A hand-turned diaphragm valve in an acid cabinet needs a part that lifts the diaphragm without twisting it. Heights count from the diaphragm's top, valve shut.

- Diaphragm: M6 stud, 14 mm long, threaded over its last 10 mm. Lift 2.25 mm.
- Bonnet: 14 mm bore from 5.5 to 17.4 mm, to be sealed against a leak; then a slot 11 mm wide and 20 mm long, up to 32.4 mm.
- Knob: turns but doesn't rise. Its underside is at 32.4 mm; an M10 x 1.5 left-hand thread runs up to 51.4 mm, and a 16.5 mm well on to 70.4 mm. Turning it anticlockwise opens the valve.
- Indicator: a 16 mm cap with an M6 hole 15 mm deep, its foot at 55.4 mm. It is fitted after the knob.
- Liquid at 6 bar pushes up with 249 N.
- Acid fumes, 15 to 40 °C.
- 100 a year.

Since the knob stays at its height, the stem must rise without turning. Two flats, 10.8 mm apart, slide in the bonnet's 11 mm slot and keep the stem from turning with the knob. Their 0.2 mm of play lets it turn 2.7° from bearing one way to bearing the other. Screwing in the diaphragm can leave them bearing on one side, so once its rim is clamped it is twisted that far at most: 0.32 mm at the stem's edge, a seventh of its lift. With the left-hand thread an anticlockwise turn draws the stem up, and 2.25 mm takes 1.5 turns.

The stem gets thinner toward the top: 13.9 mm in the bonnet, M10 in the knob, M6 for the indicator. It goes in from below, and knob and indicator follow from above.

The shoulder under the M10 thread lies at 30.15 mm. After 2.25 mm it meets the knob's underside, which is the stop. The relief beside it is the thinnest place under load, 7.6 mm: 249 N / 45 mm² = 5.5 MPa.

An O-ring groove at 8.4 mm stays within the bore over the whole lift. The M6 hole at the foot has a 7 mm mouth that clears the stud's unthreaded part.

PVDF rod withstands the fumes; it is turned, and the flats are milled.

The part in CadQuery (millimetres):

```python
"""Hand valve stem, drawn shut; z = 15.6 is the diaphragm's top, from which the brief's heights count."""

import cadquery as cq

RIM_Z = 15
DIAPHRAGM_T = 0.6
VALVE_WAYS = ((9, 0), (7, 12))
LIFT = VALVE_WAYS[0][0] / 4  # the gap over the seat then has the area of its bore
STEM_D = 14
BONNET_Z = RIM_Z + DIAPHRAGM_T
STUD, STUD_L, STUD_MOUTH, STEM_FREE = 6, 14, 7, 5  # studs of diaphragm and stem; the mouth of the stem's hole, 7 wide and 5 deep, clears the unthreaded part of the diaphragm's stud
STEM_RING_Z = 24
KNOB_Z = 48
INDICATOR_Z = 71
STEM_FLATS = 10.8
STEM_FLATS_Z = 30
PITCH = 1  # of the stud, ISO 261 coarse
RELIEF = 3
NECK = 2.4


def profile(*points):
    """Half section of a round piece from (diameter, z) corners."""
    return cq.Workplane("XZ").polyline([(d / 2, z) for d, z in points]).close()


def bore(d, deep):
    """Blind hole, up from the stem's lower end."""
    return cq.Workplane("XY", origin=(0, 0, BONNET_Z)).circle(d / 2).extrude(deep)


STEM_STOP = KNOB_Z - LIFT

shank, (root, z, width) = STEM_D - 0.1, (11.6, STEM_RING_Z, 2)
stem = profile(
    (0, BONNET_Z),
    (shank, BONNET_Z),
    (shank, STEM_STOP),
    (10 - NECK, STEM_STOP),
    (10 - NECK, STEM_STOP + RELIEF),
    (10, STEM_STOP + RELIEF),  # M10 left-hand
    (10, INDICATOR_Z - 0.8),
    (8.4, INDICATOR_Z),
    (STUD, INDICATOR_Z),
    (STUD, INDICATOR_Z + STUD_L - 0.7),
    (STUD - 1.4, INDICATOR_Z + STUD_L),
    (0, INDICATOR_Z + STUD_L),
).revolve(360, (0, 0, 0), (0, 1, 0))

flats = (
    cq.Workplane("XY", origin=(0, 0, STEM_FLATS_Z))
    .rarray(1, STEM_FLATS + 4, 1, 2)
    .rect(STEM_D, 4)
    .extrude(STEM_STOP - STEM_FLATS_Z)
)
stem = stem.cut(flats)

# For an O-ring
ring_groove = (
    cq.Workplane("XY", origin=(0, 0, z - width / 2))
    .circle(root / 2 + 3)
    .circle(root / 2)
    .extrude(width)
)
stem = stem.cut(ring_groove)

# Blind thread for a stud: core hole, thread and mouth
stem = (
    stem.cut(bore(STUD - PITCH, STUD_L + 1 + 1.6 * PITCH))
    .cut(bore(STUD, STUD_L + 1))
    .cut(bore(STUD_MOUTH, STEM_FREE))
)

result = stem
```
